A grease-filled gear case beside each wheel of a sewer crawler needs a cover that also carries the wheel axle's outer bearing and seal. Take the case's face as zero and the drive axle as origin; the wheel axle lies 52 mm along x. The case is rounded to 32 mm radius about the first and 36 mm about the second. It has two 3 mm dowels at (24, ±26), standing 3 mm proud, and six M2.5 threads 3.4 mm inside its rim: one at each end of the line through both axles, and one square to that line on each side of either axle. The bearing is 15 x 28 x 7 and starts at zero; the seal is 15 x 26 x 7. On the drive axle an 18 mm hub rises 3.5 mm, a 12 mm washer 4.5 and a 7.6 mm screw head 6.7. The wheel's hub has a 37 mm recess, 17 mm up, in a flange 14 mm up. The tyre bulges to 11 mm at 72 mm from the wheel axle. The bearing takes about 0.9 kN, under water and grit. Yearly need: 400.

The tyre decides the thickness. I keep the plate at 5.5 mm where the tyre bulges, and raise it to 9.5 mm along the middle and round the wheel axle.

A boss of 36 mm diameter rises to 16 mm there. It enters the hub's recess with 0.5 mm all round, so the hub shields the seal from grit. The bearing's seat is bored 7 mm deep from inside and the seal's 7.5 mm from outside, with a 1.5 mm shoulder between them. On the bearing's seat 900 N / (28 × 7 mm) is only 4.6 MPa, so 6061 will do, milled and anodised.

The dowels set the bearing's place, and so the gears' centres; the six countersunk screws only clamp. A stepped pocket, 20 and then 14 mm across, clears the drive axle's hub, washer and screw. An M5 thread 24 mm beyond the wheel axle takes a drain plug for the grease; it is drawn as a plain 5 mm hole, but drilled 4.2 mm and tapped.

The part in CadQuery (millimetres):

```python
"""Drop cover. Along x from the drive axle to the wheel axle; closed with gasket compound, and leak-tested, filled with fluid grease and drained by its plug."""

import math
import cadquery as cq

CLEARANCE = {2: 2.4, 2.5: 2.9, 3: 3.4, 4: 4.5, 5: 5.5, 6: 6.6}
SUNK_HEAD = 2.24  # ISO 10642 head over thread diameter
PRESS = 0.01  # taken off every seat that a bearing is pressed into: a light fit, with a shoulder to take the thrust
LEAD_IN = 0.4
B6902 = (15, 28, 7)
SEAT_6902 = B6902[1] - PRESS
DROP_MODULE, PINION_TEETH, GEAR_TEETH = 1, 48, 56
DROP = DROP_MODULE * (PINION_TEETH + GEAR_TEETH) / 2
CASE_TOP_R = 32
CASE_LOW_R = 36
COVER_T, COVER_THIN, COVER_BOSS_D, COVER_BOSS_T, SEAL_SEAT = 9.5, 5.5, 36, 16, 8.5
DRAIN_SPOT = (DROP + 24, 0)
PINION_ROOM_D = 20
COVER_SPOTS = [(x + (r - 3.4) * math.cos(math.radians(a)), (r - 3.4) * math.sin(math.radians(a)))
               for x, r, angles in ((0, CASE_TOP_R, (180, 90, -90)), (DROP, CASE_LOW_R, (0, 90, -90))) for a in angles]
COVER_DOWELS = [(24, 26), (24, -26)]
WHEEL_SEAL = (15, 26, 7)


def belt(top_r, low_r, z, height):
    """A plate with the outline of a belt round the two axles."""
    angle = math.acos((top_r - low_r) / DROP)
    c, s = math.cos(angle), math.sin(angle)
    return (
        cq.Workplane("XY", origin=(0, 0, z))
        .moveTo(top_r * c, -top_r * s)
        .lineTo(DROP + low_r * c, -low_r * s)
        .threePointArc((DROP + low_r, 0), (DROP + low_r * c, low_r * s))
        .lineTo(top_r * c, top_r * s)
        .threePointArc((-top_r, 0), (top_r * c, -top_r * s))
        .close()
        .extrude(height)
    )


# bearing seat from below, seal seat from above, each with a lead-in
seat_r, seal_r, shoulder_r = SEAT_6902 / 2, WHEEL_SEAL[1] / 2, 23 / 2
wheel_bore = (
    cq.Workplane("XZ", origin=(DROP, 0, 0))
    .polyline([
        (0, 0),
        (seat_r + LEAD_IN, 0),
        (seat_r, LEAD_IN),
        (seat_r, B6902[2]),
        (shoulder_r, B6902[2]),
        (shoulder_r, SEAL_SEAT),
        (seal_r, SEAL_SEAT),
        (seal_r, COVER_BOSS_T - LEAD_IN),
        (seal_r + LEAD_IN, COVER_BOSS_T),
        (0, COVER_BOSS_T),
    ])
    .close()
    .revolve(360, (0, 0), (0, 1))
)

pinion_room = (
    cq.Workplane("XY").circle(PINION_ROOM_D / 2).extrude(4)
    .union(cq.Workplane("XY").circle(14 / 2).extrude(7.3))
)

cover = (
    belt(CASE_TOP_R, CASE_LOW_R, 0, COVER_THIN)  # thin where the tyre is widest
    .union(belt(8.5, CASE_LOW_R, COVER_THIN, COVER_T - COVER_THIN))
    .union(cq.Workplane("XY").center(DROP, 0).circle(COVER_BOSS_D / 2).extrude(COVER_BOSS_T))
    .cut(wheel_bore)
    .cut(pinion_room)
)

# countersunk screws
for spots, z in ((COVER_SPOTS[:3], COVER_THIN), (COVER_SPOTS[3:], COVER_T)):
    cover = (
        cover.copyWorkplane(cq.Workplane("XY", origin=(0, 0, z)))
        .pushPoints(spots)
        .cskHole(CLEARANCE[2.5], SUNK_HEAD * 2.5, 90)
    )

# dowels and drain
cover = cover.cut(cq.Workplane("XY").pushPoints(COVER_DOWELS).circle(3.1 / 2).extrude(3.5))
cover = cover.cut(cq.Workplane("XY").pushPoints([DRAIN_SPOT]).circle(5 / 2).extrude(COVER_T))

result = cover
```
